This piece closes the rear of a motor's brake housing, keeps oil mist out and carries the encoder. We need 3,000 a year. Datum is the joint with the housing: z rearward, y up, origin on the motor's axis, mm.

The housing is 130 square, with a notch in each corner that leaves flats 86 wide, and is bored 116. It has 7 mm holes at (57, -35.5) and each quarter turn, leading to M6 threads 60 mm ahead, and a 3 mm dowel standing out 5 at (0, -61.5).

At z = 15 sit three things. The encoder cap is bored 84, 6.5 deep, with 3.4 holes at (-30.5, 43.5) and quarter turns. The encoder bracket has a 19.9 pilot, 3 long, and M3 screws at radius 15.5, 45° and 225°. The shield is 74 across, with M3 screws at radius 32.3, 45° and quarter turns.

A 15 mm shaft passes through. Wire loops at radius 45 to 53 reach z = 10.6 from 54° to 95°, and 4.2 on to 140°.

The plate joins two bores and has to leave room for wires, so it is a hollow with a spigot on each side. At 3,000 a year a die casting in A380 gives this shape with little machining.

The hollow is 11 mm deep, which clears the wire loops and leaves a 4 mm floor. That floor is too thin for M3 threads 6.5 mm deep, so each of the ten has a boss under it.

The spigots are turned to 115.92 and 83.92 mm, 0.08 under their bores. Each has a groove that squeezes a 1.5 mm O-ring to 1.15. A 20 mm bore takes the bracket's pilot and passes the shaft.

The M6 heads sink into 11 mm counterbores with seats at z = 5. The dowel's hole is 3.1 mm, so the plate slips on. The outside has 1.5° of draft, and pockets in the rim avoid thick metal.

The model, in CadQuery:

```python
"""End plate."""

import math
import cadquery as cq

FRAME = 130
HALF = FRAME / 2
NOTCH = 43  # half the width of a flat, between the corner notches
NOTCH_BEVEL = 7
PLATE_X = 285
CAP_X = 300
BOLT_U, BOLT_V = 57, 35.5
BOLT_HOLE = 6.6
BOLT_SINK = 11
HOUSING_BOLT_SEAT = 5
LEAD_IN = 0.5
WALL = 4
STOCK = 0.5  # left on faces that are machined
DRAFT, CORE_DRAFT = 1.5, 2
RIB = 3
SPIGOT, SPIGOT_WALL = 7, 3.5
SPIGOT_PLAY = 0.08
GROOVE_W = 2
GROOVE_DEPTH = 1.15
GROOVE_AT = 2.5
HOUSING_BORE, CAP_BORE = 116, 84  # bores of the motor's joints that this plate fits
DOWEL_D = 3
DOWEL_SLIP = 3.1
DOWEL_DEPTH = 6
HOUSING_DOWEL = (0, -61.5)
PLATE_L = CAP_X - PLATE_X
PLATE_POCKET = [(45, -27, 1), (62.4, -27, 1.5), (62.4, 40, 2), (49.5, 40, 4), (40, 49.5, 1.5), (30, 47, 1)]  # in the end plate's rim
CAP_SCREW = (-30.5, 43.5)
CAP_SPIGOT = 6
PLATE_PILOT_D = 20
BRACKET_SCREW_R = 15.5
SHIELD_SCREW_R = 32.3
THREADS = {3: (0.5, 2.5), 4: (0.7, 3.3), 5: (0.8, 4.2), 6: (1, 5), 8: (1.25, 6.8)}
M3_THREAD = 6.5


def polar(r, angle):
    return r * math.cos(math.radians(angle)), r * math.sin(math.radians(angle))


def turn(point, angle):
    c, s = polar(1, angle)
    return (point[0] * c - point[1] * s, point[0] * s + point[1] * c, *point[2:])


def quarters(point):
    return [turn(point, 90 * k) for k in range(4)]


def slope(angle):
    return math.tan(math.radians(angle))


HOUSING_BOLTS = quarters((BOLT_U, -BOLT_V))
CAP_SCREWS = quarters(CAP_SCREW)
SHIELD_SCREWS = quarters(polar(SHIELD_SCREW_R, 45))
BRACKET_SCREWS = [polar(BRACKET_SCREW_R, a) for a in (45, 225)]


def rounding(before, corner, after):
    """Start, middle and end of the arc that rounds a corner (x, y, radius); a sharp corner is its own point."""
    point = cq.Vector(*corner[:2])
    if len(corner) < 3:
        return [point]
    back, on = ((cq.Vector(*c[:2]) - point).normalized() for c in (before, after))
    half = back.getAngle(on) / 2
    reach, rise = corner[2] / math.tan(half), corner[2] / math.sin(half) - corner[2]
    return [point + back * reach, point + (back + on).normalized() * rise, point + on * reach]


def outline(workplane, corners):
    """A closed wire through the corners (x, y); a third number rounds that corner."""
    bends = [rounding(corners[k - 1], c, corners[(k + 1) % len(corners)]) for k, c in enumerate(corners)]
    line = workplane.moveTo(bends[0][0].x, bends[0][0].y)
    for k, bend in enumerate(bends):
        if k > 0:
            line = line.lineTo(bend[0].x, bend[0].y)
        if len(bend) == 3:
            line = line.threePointArc(bend[1], bend[2])
    return line.close()


def turned(corners):
    """A half section (r, z), revolved about z."""
    return outline(cq.Workplane("XZ"), corners).revolve(360, (0, 0, 0), (0, 1, 0))


def drill_depth(d, thread):
    return thread + 2 * THREADS[d][0]


def tapped(d, thread):
    """The room of a blind tapped hole, from z = 0 down, with the drill's point."""
    core, depth = THREADS[d][1] / 2, drill_depth(d, thread)
    return turned([(0, 1), (0, -depth - core * slope(20)), (core, -depth), (core, -thread), (d / 2, -thread), (d / 2, 1)])


def dowel_hole(d):
    """The room of a dowel's blind hole, from z = 0 up, with the drill's point."""
    return turned([(0, -1), (d / 2, -1), (d / 2, DOWEL_DEPTH), (0, DOWEL_DEPTH + d / 2 * slope(31))])


def at_level(shape, points, z):
    return cq.Workplane("XY", origin=(0, 0, z)).pushPoints(points).eachpoint(shape, True)


def spigot(bore, z, way, length=SPIGOT):
    """A turned spigot, from its root at z to its tip, with the O-ring's groove."""
    r, floor = (bore - SPIGOT_PLAY) / 2, bore / 2 - GROOVE_DEPTH
    line = [(r, 0), (r, GROOVE_AT), (floor, GROOVE_AT), (floor, GROOVE_AT + GROOVE_W), (r, GROOVE_AT + GROOVE_W), (r, length - LEAD_IN), (r - LEAD_IN, length)]
    return turned([(a, z + way * b) for a, b in [(0, 0), *line, (0, length)]])


def bevelled_corners():
    """The end plate's section: the notches have a bevel in their root."""
    corner = ((HALF, NOTCH, 1), (NOTCH + NOTCH_BEVEL, NOTCH, 1), (NOTCH, NOTCH + NOTCH_BEVEL, 1), (NOTCH, HALF, 1))
    return [turn(c, 90 * k) for k in range(4) for c in corner]


def pockets(corners):
    """A pocket's face in each quarter of the frame."""
    return [
        cq.Face.makeFromWires(outline(cq.Workplane("XY"), [turn(c, 90 * k) for c in corners]).val())
        for k in range(4)
    ]


def rim_pockets(depth):
    """The tapered room of the pockets round the housing's spigot, clear of the dowel."""
    beyond = HOUSING_BORE / 2 + 2 * STOCK
    # the circle's seam is turned to lie between two pockets
    disc = cq.Face.makeFromWires(cq.Wire.makeCircle(beyond, cq.Vector(0, 0, 0), cq.Vector(0, 0, 1)))
    disc = disc.moved(cq.Location((0, 0, 0), (0, 0, 1), 60))
    dowel_rib = cq.Face.makeFromWires(cq.Workplane("XY").center(*HOUSING_DOWEL).rect(DOWEL_D + 2 * RIB, 10).val())
    rim = cq.Compound.makeCompound(pockets(PLATE_POCKET)).cut(disc, dowel_rib)
    cores = []
    for face in rim.Faces():
        ends = [v for v in face.Vertices() if abs(math.hypot(v.X, v.Y) - beyond) < 0.01]
        cores.append(cq.Solid.extrudeLinear(face.fillet2D(0.8, ends), cq.Vector(0, 0, depth), CORE_DRAFT))
    return cq.Workplane("XY").newObject(cores)


def plate_well():
    """Inside the cap's spigot: the encoder's seat and its pilot bore."""
    pilot, well = PLATE_PILOT_D / 2, CAP_BORE / 2 - SPIGOT_WALL
    return [(well, PLATE_L + CAP_SPIGOT), (well, PLATE_L), (pilot + LEAD_IN, PLATE_L), (pilot, PLATE_L - LEAD_IN), (pilot, PLATE_L - WALL)]


floor, mouth = PLATE_L - WALL, HOUSING_BORE / 2 - SPIGOT_WALL
boss_z = PLATE_L - drill_depth(3, M3_THREAD) - 2.5

# plate, drafted from the cast face and machined to its length
plate = (
    outline(cq.Workplane("XY", origin=(0, 0, -STOCK)), bevelled_corners())
    .extrude(PLATE_L + STOCK, taper=DRAFT)
    .intersect(cq.Workplane("XY").box(2 * FRAME, 2 * FRAME, PLATE_L, centered=(True, True, False)))
)
plate = plate.union(spigot(HOUSING_BORE, 0, -1)).union(spigot(CAP_BORE, PLATE_L, 1, CAP_SPIGOT))

# hollow on the housing's side, with the screws' bosses
plate = plate.cut(turned([(0, -SPIGOT), (mouth, -SPIGOT), (mouth - 0.8, floor, 2), (0, floor)]))
for points, d in ((CAP_SCREWS, 9), (SHIELD_SCREWS + BRACKET_SCREWS, 7)):
    height = floor - boss_z
    boss = cq.Solid.makeCone(d / 2, d / 2 - height * slope(2 * CORE_DRAFT), height, cq.Vector(0, 0, 0), cq.Vector(0, 0, -1))
    plate = plate.union(at_level(boss, points, floor))
plate = plate.cut(rim_pockets(floor + STOCK).translate((0, 0, -STOCK)))

# encoder's seat and holes
plate = plate.cut(turned([(0, PLATE_L + CAP_SPIGOT), *plate_well(), (0, PLATE_L - WALL)]))
plate = (
    plate.copyWorkplane(cq.Workplane("XY", origin=(0, 0, PLATE_L)))
    .pushPoints(HOUSING_BOLTS)
    .cboreHole(BOLT_HOLE, BOLT_SINK, PLATE_L - HOUSING_BOLT_SEAT)
)
plate = plate.cut(at_level(tapped(3, M3_THREAD).val(), CAP_SCREWS + SHIELD_SCREWS + BRACKET_SCREWS, PLATE_L))
plate = plate.cut(dowel_hole(DOWEL_SLIP).translate((*HOUSING_DOWEL, 0)))

result = plate
```
